When a robot vacuum docks, the dock sucks out its dust through a port. Something must close the gap between the two.

- The dock's duct ends in a flat flange, 52 × 22 mm, round a mouth of 42 × 12 mm.
- The robot's port, about 43 × 11.5 mm, stops 3.5 mm in front of that flange. It may stop up to 1 mm short.
- Closing the gap may take no more than 4 N, because the robot's tyres have little grip.
- It is squeezed every day, in dusty air, and must spring back.
- It stays on the dock when the robot leaves.
- 60,000 a year, at a cost of cents.

The limit of 4 N rules out a solid rubber ring, so I take soft open-cell polyurethane foam. It is cut from sheet with a steel-rule die, which costs little.

The frame has the outline of the flange and the opening of the mouth, which leaves 5 mm of foam all round to bond and to seal. The thickness is the real choice. At 5 mm, the robot squeezes the foam by 1.5 mm, or 30 per cent, when it docks fully. If it stops 1 mm short, 0.5 mm of squeeze remains.

The frame covers 52 × 22 - 42 × 12 = 640 mm². At about 3 kPa for a soft foam, closing it takes 2 N at most. Open cells let a little air through, which matters little in the few seconds of emptying. How well the foam recovers after years of daily squeezing is still to be tested.

CAD program (build123d, mm):

```python
"""Mouth seal."""

from build123d import *

DRAFT = 1.0
PORT_W = 42
PORT_H = 12


def rect(x0, x1, y0, y1, r=0):
    with BuildSketch() as sketch:
        with Locations(((x0 + x1) / 2, (y0 + y1) / 2)):
            Rectangle(abs(x1 - x0), abs(y1 - y0))
        if r:
            fillet(sketch.vertices(), r)
    return sketch.sketch


def tile(w, h, r=0, at=(0, 0)):
    return rect(at[0] - w / 2, at[0] + w / 2, at[1] - h / 2, at[1] + h / 2, r)


def prism(outline, start, end, draft=DRAFT, along="z"):
    """The outline extruded from start to end, narrowing by the draft. Along x it is drawn in (y, z), along y in (x, z)."""
    plane, way = {"x": (Plane.YZ, 1), "y": (Plane.XZ, -1), "z": (Plane.XY, 1)}[along]
    solids = []
    for face in (f for part in (outline if isinstance(outline, list) else [outline]) for f in part.faces()):
        rise = way * (end - start)
        solid = Solid.extrude(face, (0, 0, rise))
        if draft:
            solid = solid.draft(solid.faces().sort_by(Axis.Z)[1:-1], Plane.XY, draft if rise > 0 else -draft)
        solids.append(plane.offset(way * start) * solid)
    return solids[0] if len(solids) == 1 else Compound(solids)


def pad(outline, start, end, draft=DRAFT, along="z"):
    add(prism(outline, start, end, draft, along))


def pocket(outline, start, end, draft=DRAFT, along="z"):
    add(prism(outline, start, end, draft, along), mode=Mode.SUBTRACT)


def frame_seal(w, h, t, *windows):
    with BuildPart() as seal:
        pad(tile(w, h, 2), 0, t, 0)
        pocket(list(windows), 0, t, 0)
    return seal.part


result = frame_seal(PORT_W + 10, PORT_H + 10, 5, tile(PORT_W, PORT_H, 1))
```
